- Keeps two angular contact bearings apart on the shaft of a robot's tool flange, and sets their preload.
- Bearings 20 × 42 × 12, on a 20 mm shaft.
- Datum: the facing side of the first inner ring. The second begins 20 mm further on.
- The outer rings rest on a land in the housing, also 20 mm long and 37 mm in bore. Its true length is measured for each housing.
- A central M6 screw clamps the inner rings and this piece together with about 8 kN.
- Turns with the shaft, in grease.
- 800 a year.

The preload comes from the small difference between this ring's length and the housing's land. So the length matters, and the ends must be parallel, or they tilt the inner rings. The rest can be simple: a plain turned ring, nominally 20 mm long, with its ends ground parallel within 0.005 mm and to the length that matches the measured land.

The bore is 20.1 mm, so it slides on without forcing and leaves the centring to the bearings. The outside is 25 mm. That bears on the inner rings only and stays 6 mm clear of the land all round.

The ring's section is π/4 × (25² − 20.1²) = 174 mm², and 8 kN makes 46 MPa. Over 20 mm the ring shortens by 46 / 210,000 × 20 = 0.004 mm, to be allowed for in the matching.

42CrMo4 keeps its end faces from being dented by the hard bearing rings. A film of oil protects it until it is fitted.

The part in build123d (millimetres):

```python
"""Disc spacer."""

from typing import NamedTuple
from build123d import *

class Ring(NamedTuple):
    """A bearing, seal or washer."""
    bore: float
    outside: float
    width: float


class Turned(NamedTuple):
    """A turned shape: outside and inside as (diameter, z) with z rising. Square outer corners get the lead-in, but on the sharp diameter; square inner ones the root radius."""
    outside: tuple
    inside: tuple = ()
    lead: float = 0.5
    sharp: float = 0
    root: float = 0

    def section(self):
        inside = self.inside or ((0, self.outside[0][1]), (0, self.outside[-1][1]))
        corners = [Vector(d / 2, z) for d, z in (*self.outside, *inside[::-1])]
        points = []
        for before, corner, after in zip(corners[-1:] + corners, corners, corners[1:] + corners[:1]):
            come, go = corner - before, after - corner
            lead = min(self.lead, 0.4 * come.length, 0.4 * go.length)
            if abs(come.dot(go)) < 1e-9 < come.cross(go).Z and lead > 0.15 and 2 * corner.X not in (0, self.sharp):
                points += [corner - come.normalized() * lead, corner + go.normalized() * lead]
            else:
                points.append(corner)
        return [(p.X, p.Y) for p in points]


def steps(start, *runs):
    """A stepped outline from z = start: each run is (diameter, the z where it ends)."""
    begins = (start, *(z for _, z in runs))
    return tuple(point for (d, end), begin in zip(runs, begins) for point in ((d, begin), (d, end)))


FLOOR = Location()
DISC_BEARING = Ring(20, 42, 12)  # 7004
DISC_BEARINGS = (30, 62)
DISC_SPACER = Ring(20.1, 25, DISC_BEARINGS[1] - DISC_BEARINGS[0] - DISC_BEARING.width)  # between the inner rings; matched to the housing's land, it sets their preload


def polygon(points):
    return Face(Wire.make_polygon(points))


def rounded_polygon(corners):
    """Corners are (x, y), or (x, y, radius)."""
    face = polygon([corner[:2] for corner in corners])
    for x, y, *radius in corners:
        if any(radius):
            face = face.fillet_2d(*radius, face.vertices().sort_by_distance((x, y))[:1])
    return face


def spun(section):
    return Solid.revolve(Plane.XZ * rounded_polygon(section), 360, Axis.Z)


def hollow_corner(before, corner, after):
    return (Vector(corner) - Vector(before)).cross(Vector(after) - Vector(corner)).Z < -1e-9


def turn(shape, on=FLOOR):
    section = shape.section()
    add(on * spun([(*corner, shape.root * hollow_corner(before, corner, after)) for before, corner, after in zip(section[-1:] + section, section, section[1:] + section[:1])]))


def ring_blank(size, lead=0.2):
    return Turned(steps(0, (size.outside, size.width)), steps(0, (size.bore, size.width)), lead)


shape = ring_blank(DISC_SPACER)

with BuildPart() as piece:
    turn(shape)

result = piece.part
```
